The door at the rear of a drone's battery box keeps a 1.5 kg pack plugged in; allow 30 N on it in hard manoeuvres. Datum: hinge axis, x sideways, y aft, z up, mm.

The box's mouth is at y −3.3 and 70.6 wide outside, over the band that stiffens it. Its hinge lugs lie at x ±26.5 to ±34.5, with 2 mm pins reaching in to ±18.5. Above z 68.5 two horns leave 65 between them. The pack's rear is at y −4.3, z 3.6 to 73.6, pressed through two foam pads, 16 × 32 × 4, at (±20, z 40). The aircraft's floor lies above, underside at z 76.6, with a catch slot 16 wide whose rear edge is at y 4.2.

A separate bolt, 14 × 5 × 21, rises 3 into that slot and must sink 4. Its spring is 4.2 across and 19.3 long; an 8 wide thumb piece faces aft; a 2 mm pin stands 2.5 out of one side, 14.5 above its foot. 200 a year, used outdoors.

Panel, hinge barrel and latch case become one piece, printed in PA12 powder. The channel for the bolt would need sliding cores in a mould, which 200 a year don't justify.

The panel is 3 mm thick with a shallow bulge 3 mm proud. Held at hinge and bolt, with 30 N at the pads, a plain 3 mm panel would see about 6 MPa. Above z 68 it narrows to 63.8 mm, to pass between the horns.

Pockets 1.5 mm deep locate the foam pads, which are then squeezed by 1.2 mm against the pack.

The bolt's case is 20 mm wide, with 1.6 mm walls before and behind its channel. A well below holds the spring. A slot in the side lets the bolt's pin travel 4 mm, so the bolt can't fly out when the door is open.

The 5.4 mm barrel takes 7.7 mm of each hinge pin in a 2.3 mm bore.

The part in FreeCAD (millimetres):

```python
"""Battery door. About its hinge: the outer face lies at y = 0."""

import math

import FreeCAD as App
import Part
from FreeCAD import Vector

PLATE = 1.9
BAY_Z = 94.5
LOWER_Z = BAY_Z - PLATE
END_R = 6
BRACKET_WALL = -35
LOCK_X = -13.5
LOCK_D = 4.4
SPRING_FITTED = LOCK_X - LOCK_D / 2 - BRACKET_WALL
BOX_HALF = 34.5
BOX_WALL = 2
BOX_REAR = 103
DOOR_THICK, DOOR_BULGE, DOOR_SHOULDER, DOOR_TOP, DOOR_PLAY = 3, 3, 84, LOWER_Z - 0.8, 0.3
DOOR_Y = BOX_REAR + DOOR_PLAY + DOOR_THICK
DOOR_Z = 16
KNUCKLE_D = 5.4
LUG_WIDE = 8
DOOR_PIN_D = 2
DOOR_PIN = 16
DOOR_PAD, DOOR_PAD_X, DOOR_PAD_Z, DOOR_PAD_SUNK = (16, 32, 4), 20, 56, 1.5
LATCH, LATCH_BITE, LATCH_TRAVEL, LATCH_PLAY = (14, 5, 21), 3, 4, 0.3
LATCH_Y, LATCH_Z = DOOR_Y + 1.4, LOWER_Z + LATCH_BITE - LATCH[2]
LATCH_WALL, LATCH_CASE, THUMB, SPRING_WELL = 1.6, 20, (8, 3.5, 3), 4.8
LATCH_PIN_UP = 14.5
X, Y, Z = Vector(1, 0, 0), Vector(0, 1, 0), Vector(0, 0, 1)


def contour(corners, across, up):
    """A closed outline through corners (x, y) or (x, y, radius)."""
    points = [across * corner[0] + up * corner[1] for corner in corners]
    starts, ends, arcs = [], [], []
    for i, corner in enumerate(corners):
        point = points[i]
        start, end, arc = point, point, None
        if len(corner) > 2 and corner[2]:
            radius = corner[2]
            back = (points[i - 1] - point).normalize()
            ahead = (points[(i + 1) % len(points)] - point).normalize()
            half = back.getAngle(ahead) / 2
            start = point + back * (radius / math.tan(half))
            end = point + ahead * (radius / math.tan(half))
            middle = point + (back + ahead).normalize() * (radius / math.sin(half) - radius)
            arc = Part.Arc(start, middle, end).toShape()
        starts.append(start)
        ends.append(end)
        arcs.append(arc)
    edges = []
    for i, arc in enumerate(arcs):
        if arc:
            edges.append(arc)
        edges.append(Part.LineSegment(ends[i], starts[(i + 1) % len(starts)]).toShape())
    return Part.Wire(edges)


def both_sides(corners):
    return [*corners, *[(-x, *rest) for x, *rest in reversed(corners)]]


low, top, barrel = KNUCKLE_D / 2 + 0.5, DOOR_TOP - DOOR_Z, BOX_HALF - LUG_WIDE - DOOR_PLAY
shoulder, neck = DOOR_SHOULDER - DOOR_Z, BOX_HALF - BOX_WALL - 2 * DOOR_PLAY  # the neck stands between the flange's horns
bolt_y, bolt_z = LATCH_Y - DOOR_Y, LATCH_Z - DOOR_Z
case, seat, floor = bolt_y + LATCH[1] / 2 + LATCH_PLAY + LATCH_WALL, bolt_z - SPRING_FITTED, bolt_z - LATCH_TRAVEL - LATCH_PLAY

outline = contour(both_sides([(barrel, 0), (barrel, low), (BOX_HALF, low), (BOX_HALF, shoulder, 1.5), (neck, shoulder), (neck, top, DOOR_THICK)]), X, Z)
door = Part.Face(outline).extrude(Y * -DOOR_THICK)
knuckle = Part.makeCylinder(KNUCKLE_D / 2, 2 * barrel, Vector(-barrel, 0, 0), X)

inset = DOOR_BULGE * math.tan(math.radians(40))
sections = []
for y, d in ((0, 0), (DOOR_BULGE, inset)):
    side, bottom, upper, radius = BOX_HALF - 1 - d, 2 * low + 1 + d, shoulder - 1 - d, END_R - d
    section = contour(both_sides([(side, bottom, radius), (side, upper, radius)]), X, Z)
    section.translate(Vector(0, y, 0))
    sections.append(section)
bulge = Part.makeLoft(sections, True, True)
door = door.fuse(knuckle).removeSplitter().fuse(bulge).removeSplitter()

pad_wide, pad_high = DOOR_PAD[0] + 1, DOOR_PAD[1] + 1
for x in (-DOOR_PAD_X, DOOR_PAD_X):
    corner = Vector(x - pad_wide / 2, -DOOR_THICK, DOOR_PAD_Z - DOOR_Z - pad_high / 2)
    door = door.cut(Part.makeBox(pad_wide, DOOR_PAD_SUNK, pad_high, corner))

pin_deep = DOOR_PIN - LUG_WIDE + 0.5
for x in (barrel, -barrel):
    door = door.cut(Part.makeCylinder((DOOR_PIN_D + DOOR_PLAY) / 2, 2 * pin_deep, Vector(x - pin_deep, 0, 0), X))

# The latch's case: a channel for the bolt, a window for its thumb piece, a well for its spring, and a slot whose ends stop its pin
profile = contour([(0, top), (0, seat - case), (case, seat, case), (case, top)], Y, Z)
profile.translate(Vector(-LATCH_CASE / 2, 0, 0))
door = door.fuse(Part.Face(profile).extrude(X * LATCH_CASE)).removeSplitter()

wide, deep = LATCH[0] + 2 * LATCH_PLAY, LATCH[1] + 2 * LATCH_PLAY
door = door.cut(Part.makeBox(wide, deep, top, Vector(-wide / 2, bolt_y - deep / 2, floor)))
thumb_wide = THUMB[0] + 2 * LATCH_PLAY
door = door.cut(Part.makeBox(thumb_wide, case, top, Vector(-thumb_wide / 2, bolt_y, floor)))
door = door.cut(Part.makeCylinder(SPRING_WELL / 2, floor - seat, Vector(0, bolt_y, seat)))

slot_r = DOOR_PIN_D / 2 + LATCH_PLAY
slot_z = bolt_z + LATCH_PIN_UP - LATCH_TRAVEL / 2
reach = (LATCH_TRAVEL + DOOR_PIN_D) / 2
z1, z2 = slot_z - reach + slot_r, slot_z + reach - slot_r
y1, y2 = bolt_y - slot_r, bolt_y + slot_r
slot = Part.Wire([
    Part.LineSegment(Vector(0, y2, z1), Vector(0, y2, z2)).toShape(),
    Part.Arc(Vector(0, y2, z2), Vector(0, bolt_y, slot_z + reach), Vector(0, y1, z2)).toShape(),
    Part.LineSegment(Vector(0, y1, z2), Vector(0, y1, z1)).toShape(),
    Part.Arc(Vector(0, y1, z1), Vector(0, bolt_y, slot_z - reach), Vector(0, y2, z1)).toShape(),
])
door = door.cut(Part.Face(slot).extrude(X * (LATCH_CASE / 2)))

result = door.removeSplitter()
Part.show(result)
```
